- The aluminium sleeve round a gauge is held by plastic parts at both ends, so nothing earths it. This part must connect it to the metal oven inside, with no wire and no extra screw.
- Datum: the top of the oven's lid, on the axis of an M3 screw that stands 27 mm from the gauge's centre. The screw's washer is 6.2 mm across.
- Lid edge: 32.3 mm from the centre.
- Sleeve: bare bore of 77 mm. It is lowered over the oven from above, after this part is fitted, and nobody can reach in.
- A plastic skirt hangs inside the sleeve, 36.3 mm from the centre, down to 3.5 mm below the datum. The 77 mm bore is free from 5 mm below it.
- The foam round the oven has an opening about 8.5 mm wide, from 4 to 18 mm below the datum.
- It works at up to 80 °C for years. Yearly quantity: 1,500.

The sleeve comes down blind, so the contact has to be a spring that the sleeve itself loads. It is a strip of 301 spring steel, 6 mm wide and 0.3 mm thick, laser cut, folded and nickel plated.

The foot has a 3.2 mm hole and lies under the existing screw. Beyond the foot the strip bends down 70° into a straight leg 14.3 mm long. So steep a leg passes inside the plastic skirt and meets the bore 14.6 mm below the lid's top, in the foam's opening.

The leg is folded 5° further out than it sits when fitted, which is how the model shows it: the first bend is made 65°, not 70°. The sleeve rides down this slope and pushes it in by about 14.3 x sin 5° = 1.25 mm. Taking the leg alone as the spring, that gives 1.5 x 193,000 x 0.3 x 1.25 / 14.3² = 530 MPa, which spring-hard 301 bears without setting.

At the bottom a second bend of 45° turns the last 2.5 mm inward. The sleeve then rubs on a rounded bend and not on a cut end, and can be drawn off again.

The model, in FreeCAD:

```python
"""Earth leaf, drawn as fitted. Earths the sleeve, which rides down its slope and bends it in by 5 degrees:
the first bend is made 65 degrees, not the 70 drawn here."""

from math import cos, radians, sin, sqrt
import FreeCAD as App
import Part
from FreeCAD import Vector

BOARD_HOLE = 3.2
SLEEVE_BORE = 77
BOLT_R = 27
LEAF_W = 6
LEAF_T = 0.3
LEAF_BEND = 1.2
LEAF_FOOT = 5
LEAF_TIP = 2.5
LEAF_ANGLES = (70, 45)
LEAF_LEG = (sqrt(SLEEVE_BORE ** 2 - LEAF_W ** 2) / 2 - BOLT_R - LEAF_FOOT - LEAF_BEND - LEAF_T) / cos(radians(LEAF_ANGLES[0]))


def direction(angle):
    """Unit vector in the XZ plane, turned from +Z towards +X."""
    return Vector(sin(radians(angle)), 0, cos(radians(angle)))


# The two sides of the strip, from the foot to the tip
start = Vector(-LEAF_W / 2, -LEAF_W / 2, 0)
end = Vector(LEAF_FOOT, -LEAF_W / 2, 0)
across = direction(0) * LEAF_T
foot_end = Part.makeLine(start + across, start)
inner = [Part.makeLine(start, end)]
outer = [Part.makeLine(start + across, end + across)]
turn = 0
for angle, length in zip(LEAF_ANGLES, (LEAF_LEG, LEAF_TIP)):
    centre = end - direction(turn) * LEAF_BEND
    spokes = [direction(turn + angle * part) for part in (0, 0.5, 1)]
    for side, radius in ((inner, LEAF_BEND), (outer, LEAF_BEND + LEAF_T)):
        side.append(Part.Arc(*[centre + spoke * radius for spoke in spokes]).toShape())
    turn += angle
    start = centre + direction(turn) * LEAF_BEND
    end = start + direction(turn + 90) * length
    across = direction(turn) * LEAF_T
    inner.append(Part.makeLine(start, end))
    outer.append(Part.makeLine(start + across, end + across))
tip_end = Part.makeLine(end, end + across)

profile = Part.Face(Part.Wire(inner + [tip_end] + outer[::-1] + [foot_end]))
leaf = profile.extrude(Vector(0, LEAF_W, 0))
leaf = leaf.cut(Part.makeCylinder(BOARD_HOLE / 2, 3 * LEAF_T, Vector(0, 0, -LEAF_T)))

result = leaf
Part.show(result)
```
